Rib under the roof of a robot's body that holds the top ends of two suspension shocks. A twin rib stands 7.6 mm away, on the shocks' other side.

Sizes in mm, z from the ground, y from the robot's middle:
- Roof: underside z 183.5, 2.5 thick, with slots 14.3 x 2.8 at y ±40.
- Shock eyes: centres at y ±60, z 174; 12.5 in diameter and 7 wide.
- Below each eye the shock widens to 14, starting 9 from the eye's centre. It swings between 26 and 39 degrees from upright.
- An M4 bolt comes through the twin rib and the eye, and must find its thread here; no spanner reaches behind.
- Each shock pushes up with 120 N at full travel, and harder when it strikes its stop.
- Yearly need: 600.

The push runs up into the roof, so the rib's work is to spread it. I make it 156 mm long and 8 mm deep, with a rounded ear hanging at each shock, all in one flat laser-cut piece of 2.5 mm S235 that can be welded under the roof.

The ear's radius is 6.5 mm. The shock's wide part begins 9 mm from the eye's centre and can't enter the 7.6 mm gap, so the ear must end before it; 2.5 mm stays free at any angle of swing.

Since no spanner reaches behind, each ear has a 5.4 mm hole for a pressed-in M4 nut, with 3.8 mm of steel left round it. Two tabs, 14 mm wide, fit the roof's slots and place the rib before it is welded.

The part in build123d (millimetres):

```python
"""Nut tower. Holds the nuts of the shocks' top bolts; two tabs locate it in the roof."""

from build123d import *

TOP_Z = 188
PANEL_T = 2
FRAME_T, FRAME_R, TAB_W, TAB_PLAY = 2.5, 2, 14, 0.3
FRAME_TOP_Z = TOP_Z - PANEL_T
ROOF_Z = FRAME_TOP_Z - FRAME_T
CLINCH_HOLE = 5.4
TOWER_Y = 78
TOWER_TAB_Y = 40
TOWER_DEPTH = 8
TOWER_EAR_R = 6.5
SHOCK_TOP = (60, 174)  # y, z
UP = (Align.CENTER, Align.CENTER, Align.MIN)


def tower_rib(hole):
    """A rib under the roof with an ear for each shock. Drawn flat, x across the robot."""
    y, z = SHOCK_TOP
    with BuildPart() as tower:
        with BuildSketch() as flat:
            with Locations((0, ROOF_Z - TOWER_DEPTH / 2)):
                Rectangle(2 * TOWER_Y, TOWER_DEPTH)
            with Locations((y, z), (-y, z)):
                Circle(TOWER_EAR_R)
                Rectangle(2 * TOWER_EAR_R, ROOF_Z - z, align=(Align.CENTER, Align.MIN))
                Circle(hole / 2, mode=Mode.SUBTRACT)
            fillet([v for v in flat.vertices() if abs(v.Y - ROOF_Z + TOWER_DEPTH) < 0.01], FRAME_R / 2)
        extrude(amount=FRAME_T)
    return tower.part


with BuildPart() as tower:
    add(tower_rib(CLINCH_HOLE))
    with Locations((TOWER_TAB_Y, ROOF_Z), (-TOWER_TAB_Y, ROOF_Z)):
        Box(TAB_W, 2 * (FRAME_T - TAB_PLAY), FRAME_T, align=UP)

result = tower.part
```
